An operator's console swings on an arm in front of a machine. This part sticks out from the machine's face and carries the arm's first pivot.

Datum: x from the arm's middle, y from the machine's face (outward is negative), z from the floor.
- Machine face at y = 0: four M6 screws come through it on a 34 mm square round z = 1037, and three cables through a 20 mm hole in its middle. The cables leave at the outer end, in a 20 mm grip bush.
- Pivot: vertical, at y = -142. A 28 mm steel pin stands on the top face at z = 1062, held by an M12 screw that reaches 15 mm below it.
- A stop key, 5 mm wide, sits 7 mm deep in the top face on a 20 mm radius round the pivot, ±25° about a line 30° left of straight back to the machine.
- Load: 137 N·m at the pivot, 182 N·m at the machine's face.
- 200 a year.

The part is short and heavily loaded, and cables run through it, so I mill it from 50 mm square 6061 bar and black anodise it. A welded bracket would need its faces machined anyway.

The bar runs 167 mm out, 25 past the pivot, so the pin stands on full metal. A 20 mm bore along its axis takes the cables. The section is still strong: 182 N·m / 20,500 mm³ = 9 MPa. At the root the upper pair of M6 screws carries about 2.1 kN each, in threads 14 deep.

The bore limits the pivot screw. Its crown lies 15 mm below the top face, just where the M12 ends. The pin tips over its 14 mm radius, so the screw must hold 137 / 0.014 = 9.8 kN, which 15 mm of thread in 6061 takes.

The key's pocket is 5.1 wide, and the key is bonded in. At the outer end a recess, 38 square and 8 deep, surrounds the bore's mouth.

The model, in build123d:

```python
"""Arm bracket."""

import math
from functools import cache
from types import SimpleNamespace as Sizes
from build123d import *

LINK_W = 50
LINK_Z = (1012, 1062)
SWING_Y = -142
LINK_MID = sum(LINK_Z) / 2
LINK_SQUARE = 34
ARM_BORE = 20
SWING = (-30, 90)
STOP_KEY = Sizes(r=20, half=25, wide=5, high=18, sunk=7, slot=(5.5, 8.5))  # an arc of steel that runs in a slot of the arm
PITCH = {2.5: 0.45, 3: 0.5, 4: 0.7, 5: 0.8, 6: 1, 8: 1.25, 12: 1.75, 30: 3.5}
X = Vector(1, 0, 0)
Y = Vector(0, 1, 0)
Z = Vector(0, 0, 1)
ADD, CUT, BOTH = Mode.ADD, Mode.SUBTRACT, (-1, 1)
STANDING = (Align.CENTER, Align.CENTER, Align.MIN)


def sin(a):
    return math.sin(math.radians(a))


def cos(a):
    return math.cos(math.radians(a))


def square(side, u=0, v=0):
    return [(u + i * side / 2, v + k * side / 2) for i in BOTH for k in BOTH]


def frame(origin, z_dir, x_dir=None):
    return Location(Plane(origin, x_dir=x_dir, z_dir=z_dir))


def oblong(u0, u1, v0, v1, r=0):
    return [(u0, v0, r), (u1, v0, r), (u1, v1, r), (u0, v1, r)]


def outline(plane, points):
    """A sketch through corners (u, v) or (u, v, radius)."""
    with BuildSketch(plane) as sketch:
        Polygon(*[p[:2] for p in points], align=None)
        for u, v, r in (p for p in points if len(p) > 2 and p[2]):
            fillet(sketch.vertices().sort_by_distance((u, v, 0))[0], r)
    return sketch.sketch


def prism(axis, start, end, points, mode=ADD):
    """An outline extruded along an axis: X takes (y, z), Y takes (x, z), Z takes (x, y)."""
    plane = {"X": Plane.YZ.offset(start), "Y": Plane.XZ.offset(-start), "Z": Plane.XY.offset(start)}[axis]
    extrude(outline(plane, points), amount=abs(end - start), dir={"X": X, "Y": Y, "Z": Z}[axis] * math.copysign(1, end - start), mode=mode)


def block(x0, x1, y0, y1, z0, z1, mode=ADD):
    with Locations(((x0 + x1) / 2, (y0 + y1) / 2, (z0 + z1) / 2)):
        Box(abs(x1 - x0), abs(y1 - y0), abs(z1 - z0), mode=mode)


def rod(spots, way, d, long, mode=ADD):
    with Locations(*[frame(p, way) for p in spots]):
        Cylinder(d / 2, long, align=STANDING, mode=mode)


def drill(spots, way, d, deep):
    rod(spots, way, d, deep, CUT)


def tap(spots, way, m, deep):
    """Blind tapped holes: the thread, and three pitches of core hole under it."""
    drill(spots, way, m, deep)
    drill(spots, way, round(m - PITCH[m] + 0.01, 1), deep + 3 * PITCH[m])


def arc_slot(centre, way, r, middle, half, wide, deep, mode=CUT):
    """A slot along an arc about `way`; `middle` points from the centre to the slot's middle."""
    with BuildSketch(Plane(centre, x_dir=middle, z_dir=way)) as slot:
        with BuildLine(mode=Mode.PRIVATE) as path:
            CenterArc((0, 0), r, -half, 2 * half)
        SlotArc(path.edge(), wide)
    extrude(slot.sketch, amount=deep, dir=way, mode=mode)


SWING_AT = frame((0, SWING_Y, LINK_Z[1]), Z, (-sin(sum(SWING) / 2), cos(sum(SWING) / 2), 0))


def key_pocket(pivot):
    at = Plane(pivot)
    arc_slot(at.origin, -at.z_dir, STOP_KEY.r, at.x_dir, STOP_KEY.half, STOP_KEY.wide + 0.1, STOP_KEY.sunk)


@cache
def make_arm_bracket():
    with BuildPart() as part:
        half, end = LINK_W / 2, SWING_Y - LINK_W / 2
        block(-half, half, end, 0, *LINK_Z)
        prism("Y", end, end + 8, oblong(-19, 19, LINK_MID - 19, LINK_MID + 19, 4.5), CUT)
        drill([(0, 0, LINK_MID)], -Y, ARM_BORE, -end)  # cable way
        tap([(x, 0, z) for x, z in square(LINK_SQUARE, 0, LINK_MID)], -Y, 6, 14)
        drill([(0, SWING_Y, LINK_Z[1])], -Z, 12, half)
        key_pocket(SWING_AT)
    return part.part


result = make_arm_bracket()
```
